- Supports a supply spool while its wire is wound onto a machine's drum by slow power, at about 100 rpm of the drum.
- Datum: a machined seat on an upright column. An M8 stud stands square to it, 150 mm long.
- Spool: 100 mm diameter, 28 mm wide, 16 mm bore, 0.6 kg. Its middle must lie 40 mm from the seat, in the plane of the wire.
- A felt washer, 50 x 16 x 3 mm, lies against the spool's inner side and brakes it.
- A washer, spring and knurled nut on the stud press on the spool's outer side with some 20 N.
- The spool must turn freely but for the felt. Used dry, a few minutes at a time.
- Annual need: 300.

One turned piece can set the spool's distance, back the felt and act as its bearing. Acetal runs against a plastic spool without oil, and the load is only 6 N of weight.

The spool's inner side lies 40 - 14 = 26 mm from the seat. Less 3 mm of felt, the hub's large part is 23 mm long. It is 50 mm in diameter, so it backs the whole felt.

The journal is 15.8 mm in the 16 mm bore, loose enough for quick changes. It ends 52 mm from the seat, 2 mm inside the spool's outer side. The washer therefore presses on the spool and felt and never lands on the hub, which would take away the brake. An 8.2 mm hole slides over the stud, and a 1 mm chamfer helps the spool on.

The model, in FreeCAD:

```python
"""Spool hub. The spool turns on it, pressed against a felt by a spring; the drag tensions the wire as it is wound onto the drum."""

import FreeCAD as App
import Part
from FreeCAD import Vector

COLUMN_X = (40, 280)
SPOOL = dict(bore=16, wide=28, felt=(50, 3), stud=(8, 10, 150))  # the supply of wire


def about(middle, size):
    return middle - size / 2, middle + size / 2


def turned(points):
    """A profile (r, z) revolved about z."""
    corners = [Vector(r, 0, z) for r, z in points]
    profile = Part.Face(Part.makePolygon(corners + corners[:1]))
    return profile.revolve(Vector(0, 0, 0), Vector(0, 0, 1), 360)


SPOOL_Z = about(COLUMN_X[0], SPOOL["wide"])

hole = SPOOL["stud"][0] / 2 + 0.1
journal = SPOOL["bore"] / 2 - 0.1
r = SPOOL["felt"][0] / 2
face = SPOOL_Z[0] - SPOOL["felt"][1]
end = SPOOL_Z[1] - 2

hub = turned([(hole, 0), (r, 0), (r, face), (journal, face), (journal, end - 1), (journal - 1, end), (hole, end)])

result = hub
Part.show(result)
```
